A brushless generator makes its rotor current in a small exciter on the same shaft. This part is the exciter's fixed magnetic core, which carries the field coils.

- Inside it an armature of 200 mm diameter and 50 mm length turns at 1,800 rpm. It has 24 slots and is wound for eight poles.
- Outside, it sits in an iron bracket with a bore of 300 mm, against a shoulder at the bearing end.
- Eight coils, each of 360 turns of 0.8 mm wire, are wound in place by a needle. Each needs a section of 22 mm radially by 16 mm sideways.
- The coils carry 2 A, and 4.6 A for 10 s in a short circuit.
- Their leads leave at the top, between two coils.
- Cooling air passes through the machine; the winding must be insulated from the core.
- 500 a year.

Eight poles have to face the armature closely and hold coils that are wound in place. Yoke, poles and shoes are stamped as one sheet of 0.5 mm electrical steel, and about 100 sheets are welded into a stack 50 long. The armature's slots pass each pole at 24 x 30 = 720 Hz, and thin sheets keep down the eddy currents this causes.

- **Bore 202:** an air gap of 1.
- **Poles 34 wide, shoes 58 wide:** each shoe reaches 12 past the pole on both sides and keeps the coil from slipping inward.
- **Between the shoes:** about 20 stays open for the winding needle.
- **Coil room:** 28 from shoe to yoke on the pole's centreline, but 24 at the coil's outer edge, where the yoke curves in. That takes the coil's 22, with 2 to spare.
- **Outside 300.12:** the back is ground, and 0.12 of interference holds the core in its bore.

The yoke is 13 thick. Epoxy on the core insulates it from the wire.

The part in CadQuery (millimetres):

```python
"""Exciter stator.

Drawn with poles on the x and y axes; in the machine it is turned by 22.5 degrees, so that the top lies between two coils.
"""

import cadquery as cq

STACK_SHRINK = 0.12
EXCITER, EXCITER_OD, EXCITER_D, EXCITER_YOKE = (695, 745), 300, 200, 274
EXCITER_POLES, EXCITER_POLE_W, EXCITER_COIL = 8, 34, (109, 131, 16)  # coil: inner radius, outer radius, build
stock = 0

length = EXCITER[1] - EXCITER[0]
pole_l = (EXCITER_YOKE - EXCITER_D) / 2 + 2

yoke = (
    cq.Workplane("XY")
    .circle((EXCITER_OD + STACK_SHRINK + stock) / 2)
    .circle(EXCITER_YOKE / 2)
    .extrude(length / 2, both=True)
)
poles = (
    cq.Workplane("XY")
    .polarArray(EXCITER_D / 2 + pole_l / 2, 0, 360, EXCITER_POLES)
    .rect(pole_l, EXCITER_POLE_W)
    .extrude(length / 2, both=True)
)
shoes = (
    cq.Workplane("XY")
    .polarArray(EXCITER_COIL[0] - 14 / 2, 0, 360, EXCITER_POLES)
    .rect(14, EXCITER_POLE_W + 24)
    .extrude(length / 2, both=True)
)
bore = cq.Workplane("XY").cylinder(length, EXCITER_D / 2 + 1)

result = yoke.union(poles).union(shoes).cut(bore)
```
